- Closes the gap where a round arm leaves a drone's cover, against rain and rinsing water.
- Datum: the tube's axis, with x = 0 at the edge of a frame plate below it.
- Tube: 40 mm outside diameter, smooth, running outward. The part goes on over its free end before the joint beyond is fitted.
- Cover wall: from x = 1.8 to 3.7 mm at axis height, leaning 3°. Its opening is an oval 72.4 mm wide and 56.4 mm high, and is open downward through a 41 mm slot to the rim, 24.5 mm below the axis.
- The frame plate's top lies 25 mm below the axis; nothing may reach inward of x = 0 at that level. The plate is 2 mm thick.
- Soft foam, 3 mm high, lies on the plate along its edge, for the part to press on. Within 21 mm of the middle it stands out to x = 0.5 mm, and further to the sides it reaches the cover wall.
- For service it is slid outward by hand and later pushed back. The tube is free to x = 120 mm.
- Must stay put under vibration without a tool.
- Sunlight, crop chemicals, 0 to 40 °C.
- 1,200 a year.

The seal has to stretch on a tube, squeeze through an oval and survive being slid off many times. That calls for an elastic material, and 1,200 a year pays for a small mould, so it is injection-moulded TPU.

The shape is a 64 mm trumpet. Its wide end is an oval of 74 × 58 mm, cut flat below, which shrinks to 70 × 56 mm over the first 8 mm. This soft rim is squeezed inward through the opening, which then grips it just behind its edge, and at 24.9 mm below the axis it also fills the slot down to the rim, but for two small corners. It starts at x = 0, just outside the frame plate.

The underside is flat because a full oval would not seal on the plate. For 13 mm on either side of the middle the inside of its wall would lie lower than the plate's top, so the edge would miss the foam and only butt on bare metal, with no overlap at the very middle. Rinsing water could get in there from below. The flat starts 25 mm below the axis, level with the plate's top, with the wall still 2 mm thick, so the edge presses on the foam all the way across. It rises outward by 1°, as draft for the mould, and runs into the oval after about 24 mm.

The narrow end is bored 39.2 mm, so it stretches 2% on the tube. That holds it without a clip, yet a hand can still slide it.

The wall is 2 mm along the oval and thins over the last 8 mm, the grip, to about 1.4 mm at the end, where it should give most easily. Inside and outside both widen toward the same end, so the core draws straight out.

The part in build123d (millimetres):

```python
"""Arm collar. An oval trumpet along z, whose narrow end grips the tube. Here z is the brief's x, from the same zero, and y points up."""

from build123d import *

TUBE_D = 40
COLLAR_WALL = 2
COLLAR = ((0, 37, 29), (8, 35, 28), (22, 28.5, 25), (40, 23.5, 22.5), (56, 21.6, 21.5), (64, 21.1, 21))  # along, half width, half height
COLLAR_FLAT, COLLAR_DRAFT = 25, 1  # depth of the flat underside at z = 0, and its draft in degrees
CUT = Mode.SUBTRACT


def bar(start, end, d, mode=Mode.ADD):
    """A cylinder from one point to another."""
    start, end = Vector(start), Vector(end)
    add(Solid.make_cylinder(d / 2, (end - start).length, Plane(start, z_dir=end - start)), mode=mode)


def collar_body(wall=0.0):
    with BuildPart() as body:
        for z, half_width, half_height in COLLAR:
            with BuildSketch(Plane.XY.offset(z)):
                Ellipse(half_width - wall, half_height - wall)
        loft()
        # Flat below, so that the edge meets the foam on the frame plate
        split(bisect_by=Plane(Pos(0, wall - COLLAR_FLAT, 0) * Rot(90 - COLLAR_DRAFT, 0, 0)), keep=Keep.BOTTOM)
    return body.part


with BuildPart() as collar:
    add(collar_body())
    add(collar_body(COLLAR_WALL), mode=CUT)
    bar((0, 0, 0), (0, 0, COLLAR[-1][0]), 0.98 * TUBE_D, CUT)

result = collar.part
```
